- Cools a stirred bath by boiling R134a inside it: about 200 W at 20 °C. Pressure up to 16 bar; bath of water, glycol or silicone oil, -20 to 200 °C.
- Datum: inner face of the tank's rear wall, midway between two 8.2 mm holes at x = ±14. x right, y rearward, z up, mm.
- Stainless tank: 160 wide inside, floor at z = -145.7. The smallest charge fills it to at least z = -33.
- Feed, at x = -14: a 6.7 mm spigot, 8 long, its shoulder at y = 52. Suction pipe, at x = 14: bore 8.1, mouth at y = 28.
- Pump and heater are lowered through x = ±64, y = -112 to -24. Flasks need everything forward of y = -145.5.
- The pump sends a 7 mm jet forward at x = 18, z = -79.
- Upright 6 mm rods on the side walls, at y = -102, z = -120 to -38, can support it.
- 2,000 yearly.

The coil has to surround the pump and heater without blocking their way in, so it is a rectangular coil of four turns along the walls. It is bent from 8 × 0.6 mm tube of 304, which suits all three liquids and brazes to the tank.

About 2 m of turns give π × 8 × 2,000 = 503 cm². At 200 W that is 4,000 W/m², and the steel wall costs only 4,000 × 0.0006 / 15 = 0.16 K. Hoop stress at 16 bar is 1.6 × 8 / 1.2 = 10.7 MPa.

The turns are 148 mm wide outside and meet the rods at both walls. Their 12 mm pitch leaves 4 mm for liquid between tubes. Between the second and third turns the pitch is 36 mm, which opens 28 mm for the jet. The top turn reaches up to z = -40, below the surface of the smallest charge.

Refrigerant enters at the bottom and vapour leaves at the top. Both tails run straight and parallel, so they slip through the wall from inside. Bends have a radius of two diameters, 16 mm.

CAD program (build123d, mm):

```python
"""Evaporator. The brief's datum lies at (0, 112, 398) here; the axes point the same way."""

from build123d import *

TUBE_D = 8
TUBE_WALL = 0.6
TUBE_R = 16
TAIL_X, TAIL_Y, TAIL_Z, COIL_X, COIL_YS, COIL_DROP_Y, COIL_TOP, COIL_PITCH, COIL_TURNS = 14, 150, 398, 70, (-20, 103), 93, 354, 12, 4
COIL_GATE = 24
FEED_Y = TAIL_Y + 14
COIL_CORNERS = [(COIL_X, COIL_YS[1]), (COIL_X, COIL_YS[0]), (-COIL_X, COIL_YS[0]), (-COIL_X, COIL_YS[1])] * COIL_TURNS
EVAPORATOR = [(TAIL_X, TAIL_Y, TAIL_Z), (TAIL_X, COIL_DROP_Y, TAIL_Z),
              *[(x, y, COIL_TOP - k * COIL_PITCH / 4 - COIL_GATE * (k >= 2 * COIL_TURNS))
                for k, (x, y) in enumerate([(TAIL_X, COIL_DROP_Y), *COIL_CORNERS, (-TAIL_X, COIL_DROP_Y)])],
              (-TAIL_X, COIL_DROP_Y, TAIL_Z), (-TAIL_X, FEED_Y, TAIL_Z)]
CUT = Mode.SUBTRACT
points = EVAPORATOR
d = TUBE_D
wall = TUBE_WALL
radius = TUBE_R

with BuildPart() as pipe:
    with BuildLine() as path:
        FilletPolyline(*points, radius=radius)
    with BuildSketch(Plane(points[0], z_dir=Vector(points[1]) - Vector(points[0]))):
        Circle(d / 2)
        if wall:
            Circle(d / 2 - wall, mode=CUT)
    sweep(path=path.wire())

result = pipe.part
```
